A dredging head gathers sludge with two screws in line and passes it to a pump behind them. This part wraps the screws, open to the front.

Datum: the screws' axis at mid-length.
- The screws are 180 mm across. End plates stand with their inner faces at ±619 mm.
- A sump is welded on behind, from −218 to +218 mm along the axis, and from 46° below to 37° above the level line to the back. Sludge enters it through this part, but no lump above 40 mm may.
- The pump's inlet is 100 mm across. The strainer needs at least twice its area.
- A gearbox with ribs fills the middle out to ±61 mm. Its 65 mm coupling passes straight up through the part and may sit 2 mm off centre.
- On a flat floor the head works tipped 9° nose up, and its lower edge scrapes. It may bear 2 kN there.
- Abrasive sludge; 40 a year.

One sheet can be back, floor and roof at once, so I cut it flat and roll it: 4 mm S235, 1,238 mm long, to fit between the end plates. The inside radius is 108 mm, which leaves 18 mm round the screws.

The rolled part covers 164°. A flat lip of 102 mm runs on from each end, flared by 8°. With the head tipped 9° the lower lip therefore lies almost flat on the floor. If the 2 kN is shared along the edge, the lip sees 6 × (2,000 / 1,238 × 102) / 4² = 62 MPa.

The strainer is cut into the same sheet: 18 holes of 40 mm, in three rows of six. They have 22,600 mm², 2.9 times the pump's inlet, so the pump still draws when some are blocked. All lie between 80 and 215 mm from the middle, clear of the ribs and inside the sump.

A 72 mm window on top lets the coupling through with at least 2.4 mm a side, more than its 2 mm of adjustment.

The model, in CadQuery:

```python
"""Hood. The auger's axis is z, x points to the back."""

import math
import cadquery as cq

HOOD_HALF = 619
HOOD_R = 108
HOOD_T = 4
HOOD_ARC = 82
HOOD_FLARE = 102
STRAINER_D, STRAINER_X, STRAINER_ANGLES = 40, (100, 150, 195), (20, -5, -30)
COUPLING_HOLE = 72
COUPLING_OFF = 15
SIDES = (-1, 1)


def polar(r, angle, about=(0, 0)):
    return about[0] + r * math.cos(math.radians(angle)), about[1] + r * math.sin(math.radians(angle))


def hood_line(r):
    """Lower lip, lower tangent, back, upper tangent and upper lip of the hood at radius r, about the auger's axis."""
    y, z = polar(r, HOOD_ARC)
    lip = polar(HOOD_FLARE, HOOD_ARC + 90, (y, z))
    return (lip[0], -lip[1]), (y, -z), (r, 0), (y, z), lip


def rolled_hole():
    """What a round hole in the flat sheet becomes when the hood is rolled."""
    spread = math.tan(STRAINER_D / (2 * HOOD_R + HOOD_T))
    inner, outer = HOOD_R - 6, HOOD_R + 10
    return (
        cq.Workplane("YZ", origin=(inner, 0, 0))
        .ellipse(inner * spread, STRAINER_D / 2)
        .workplane(offset=outer - inner)
        .ellipse(outer * spread, STRAINER_D / 2)
        .loft(combine=False)
    )


low, start, back, end, high = hood_line(HOOD_R)
outer_low, outer_start, outer_back, outer_end, outer_high = hood_line(HOOD_R + HOOD_T)
hood = (
    cq.Workplane("XY")
    .moveTo(*low)
    .lineTo(*start)
    .threePointArc(back, end)
    .lineTo(*high)
    .lineTo(*outer_high)
    .lineTo(*outer_end)
    .threePointArc(outer_back, outer_start)
    .lineTo(*outer_low)
    .close()
    .extrude(HOOD_HALF, both=True)
)

hole = rolled_hole()
for angle in STRAINER_ANGLES:
    turned = hole.rotate((0, 0, 0), (0, 0, 1), angle)
    for x in STRAINER_X:
        for side in SIDES:
            hood = hood.cut(turned.translate((0, 0, side * x)))

# the window for the jaw coupling
back, front = COUPLING_OFF - COUPLING_HOLE / 2, COUPLING_OFF + COUPLING_HOLE / 2
window = (
    cq.Workplane("XY")
    .transformed(rotate=(0, 0, HOOD_ARC))
    .polyline(
        [polar(r, math.degrees(back / HOOD_R)) for r in (HOOD_R - 6, HOOD_R + 10)]
        + [(HOOD_R + 10, front), (HOOD_R - 6, front)]
    )
    .close()
    .extrude(COUPLING_HOLE / 2, both=True)
)

result = hood.cut(window)
```
